At the tip of a drone's arm, a motor bracket grips a carbon tube from above. This is the loose lower half that closes the grip.

Datum: the tube's end and axis, x toward the motor, z up. The tube is 16 mm outside.
- The upper half runs from x = -29 to +1, is 27 wide, and stops 0.25 mm above the axis. Four 2.2 x 13 tapping screws come down from seats at z = 6.5, at x = -23 and -5, y = ±10.6.
- An M2.5 x 20 bolt comes down through the tube at x = -14 from a seat at z = 9. It needs a nut that can't turn.
- Three thin leads come out of the tube's end and need a way 11 mm wide.
- From x = +1.3 on, the upper half's neck, 21 wide, comes down to z = -7. It is cut away below for the leads, which turn off toward +y.

The motor, 30 mm beyond the tube's end, lifts with 21 N. That presses this half up against the tube with about 43 N near the end. Sea water and vibration. 600 a year.

The cap is printed in PA12 with its parting face level. That gives the half-round seat, the ribs and the nut's trap in one go.

It matches the upper half at 30 x 27 mm, and ends 0.3 mm short of the neck. Its face stops 0.25 mm below the axis, so a gap of 0.5 mm stays open and the screws squeeze the tube, not each other's faces.

The flanges are 6.25 mm thick. The 13 mm screws, which start at z = 6.5, end at their underside. Their points take the last 2 mm, which leaves about 4.3 mm of full thread, nearly two diameters. Two of them sit 5 mm from the tube's end, close to the 43 N.

Between the screws the back is only as deep as the tube needs, 2.5 mm at its lowest point, and four 2 mm ribs stiffen the flanges against it.

A hexagon, 5.3 across the flats, holds the bolt's nut, with 1 mm of nylon between nut and tube. The last millimetre toward the motor is a lip that stops the tube, notched over 11 mm for the leads.

The part in CadQuery (millimetres):

```python
"""Mount cap. x = 0 is the motor's axis, 30 mm beyond the tube's end."""

import math

import cadquery as cq

M25_CLEAR = 2.9
ST22_PILOT = 1.7
TUBE_D, TUBE_BORE, TUBE_END = 16, 14, 30  # the tube ends this far short of the motor's axis
GRIP_FROM = -59
GRIP_TO = -29
GRIP_W = 27
GRIP_H = 21
GRIP_GAP = 0.5
GRIP_BACK = 15
GRIP_SCREWS = (-53, -35)
GRIP_SCREW_Y = 10.6
GRIP_SEAT = 6.5
GRIP_BOLT = -44
GRIP_NUT_SEAT = 9
LEAD_WAY = 11
SIDES = (1, -1)
GRIP_HOLES = [(x, s * GRIP_SCREW_Y) for x in GRIP_SCREWS for s in SIDES]


def grip_half(side):
    """The upper (1) or lower (-1) half of the sleeve on the tube's tip, ribbed between its screws."""
    half, high = GRIP_W / 2, GRIP_H / 2
    section = [(-half, GRIP_GAP / 2), (half, GRIP_GAP / 2), (half, GRIP_SEAT), (GRIP_BACK / 2, GRIP_SEAT), (4.5, high), (-4.5, high), (-GRIP_BACK / 2, GRIP_SEAT), (-half, GRIP_SEAT)]
    ribs = [(-half, GRIP_SEAT), (half, GRIP_SEAT), (half - 3, high), (3 - half, high)]
    grip = (
        cq.Workplane("YZ", origin=(GRIP_FROM, 0, 0))
        .polyline([(side * y, side * z) for y, z in section])
        .close()
        .extrude(GRIP_TO - GRIP_FROM)
    )
    for x in (GRIP_FROM, GRIP_BOLT - 5.5, GRIP_BOLT + 3.5, GRIP_TO - 2):
        rib = (
            cq.Workplane("YZ", origin=(x, 0, 0))
            .polyline([(side * y, side * z) for y, z in ribs])
            .close()
            .extrude(2)
        )
        grip = grip.union(rib)
    tube_end = cq.Workplane("YZ", origin=(-TUBE_END, 0, 0))
    return (
        grip.cut(tube_end.circle(TUBE_D / 2).extrude(GRIP_FROM))
        .cut(tube_end.circle(TUBE_BORE / 2).extrude(2))
        .cut(cq.Workplane("XY").moveTo(GRIP_BOLT, 0).circle(M25_CLEAR / 2).extrude(GRIP_H, both=True))
    )


screws = cq.Workplane("XY").pushPoints(GRIP_HOLES).circle(ST22_PILOT / 2).extrude(GRIP_H, both=True)
# the nut lies in a trap
nut = (
    cq.Workplane("XY", origin=(GRIP_BOLT, 0, -GRIP_NUT_SEAT))
    .polygon(6, 5.3 / math.cos(math.pi / 6))
    .extrude(-2)
)
lead = cq.Workplane("XY", origin=(GRIP_TO, 0, 0)).box(2 * (TUBE_END + GRIP_TO), LEAD_WAY, TUBE_D)

result = grip_half(-1).cut(screws).cut(nut).cut(lead)
```
